The tail of a snake robot must let its tether turn endlessly while the body rolls. This part houses what makes that possible: a slip-ring capsule, 25 mm in diameter and 22 mm long, and behind it two 12 × 21 × 5 mm bearings that carry the tether's hub, whose 1 mm flange lies in front of them. All share the spine's axis. The tether pulls backward with 100 N, and none of that may reach the slip ring. The capsule's wires leave at its front and need room to turn aside. The part is held between two flat arms, inner faces 20.5 mm either side of the axis, by two M3 screws through each, 8 mm apart along the axis. A grip pad is bonded to a third side, also 20.5 mm out. Four are needed a year.

Everything inside is round and on one axis, so I turn the drum from 6061-T6, 44 mm in diameter and 34 mm long, and then mill three flats 20.5 mm from the axis for the arms and the pad.

The bores step down from front to rear, so bearings, hub and slip ring all go in from the front. The bearings press into a 20.99 mm seat against a 1 mm lip at the rear. The tether's pull ends there: 100 N over π × 21 × 1 mm is 1.5 MPa of shear. The slip ring has its own shoulder and 25.06 mm bore, with an M4 set screw from the third flat, and so carries none of it.

In front, a 38 mm room, 14 mm deep, gives the wires space round the capsule. The M3 holes are 6 mm deep, which leaves 2 mm of metal before the slip ring's bore. The pad covers the set screw, so changing the slip ring means peeling the pad off.

CAD program (CadQuery, mm):

```python
"""Tail drum. Sits between the tail's arms. The tether's bearings and then the slip ring go in from the front, each against a shoulder."""

import cadquery as cq

HALF = 25.4
GRIP, LEAD_IN = 0.01, 0.3  # interference of a bearing or pin in its seat, and the seat's chamfer
TAIL_ARM_T = 4.9
TAIL_ARM = HALF
DRUM_D, DRUM_FRONT, DRUM_REAR = 44, 15, -19
DRUM_ROOM_D, DRUM_ROOM_L = 38, 14
DRUM_FLAT = TAIL_ARM - TAIL_ARM_T
DRUM_SCREWS_X, DRUM_SCREW_DEPTH = (-11, -3), 6
RING_D = 25
RING_REAR = -6.5
RING_BORE, RING_SET_X = RING_D + 0.06, -3
SWIVEL_BEARING = (12, 21, 5)  # two 6801 side by side
SWIVEL_LIP_D, SWIVEL_LIP = 19, 1

DRUM_SCREWS = [(x, 0) for x in DRUM_SCREWS_X]
SWIVEL_X, SWIVEL_SEAT_D = DRUM_REAR + SWIVEL_LIP, SWIVEL_BEARING[1] - GRIP

floor, bore, seat, lip = DRUM_FRONT - DRUM_ROOM_L, RING_BORE / 2, SWIVEL_SEAT_D / 2, SWIVEL_LIP_D / 2
profile = [(DRUM_REAR, lip), (DRUM_REAR, DRUM_D / 2 - 1), (DRUM_REAR + 1, DRUM_D / 2), (DRUM_FRONT, DRUM_D / 2), (DRUM_FRONT, DRUM_ROOM_D / 2),
           (floor, DRUM_ROOM_D / 2), (floor, bore + LEAD_IN), (floor - LEAD_IN, bore), (RING_REAR, bore),
           (RING_REAR, seat + LEAD_IN), (RING_REAR - LEAD_IN, seat), (SWIVEL_X, seat), (SWIVEL_X, lip)]
drum = cq.Workplane("XY").polyline(profile).close().revolve(360, (0, 0, 0), (1, 0, 0))
flats = (
    cq.Workplane("XY")
    .box(DRUM_FRONT - DRUM_REAR, DRUM_D + DRUM_FLAT, 2 * DRUM_FLAT, centered=(False, False, True))
    .translate((DRUM_REAR, -DRUM_D, 0))
)
drum = drum.intersect(flats)
for side in (1, -1):
    screws = cq.Workplane("XY", origin=(0, 0, side * DRUM_FLAT)).pushPoints(DRUM_SCREWS).circle(3 / 2).extrude(-side * DRUM_SCREW_DEPTH)
    drum = drum.cut(screws)
drum = drum.cut(cq.Workplane("XZ", origin=(0, DRUM_FLAT, 0)).center(RING_SET_X, 0).circle(4 / 2).extrude(DRUM_FLAT))

result = drum
```
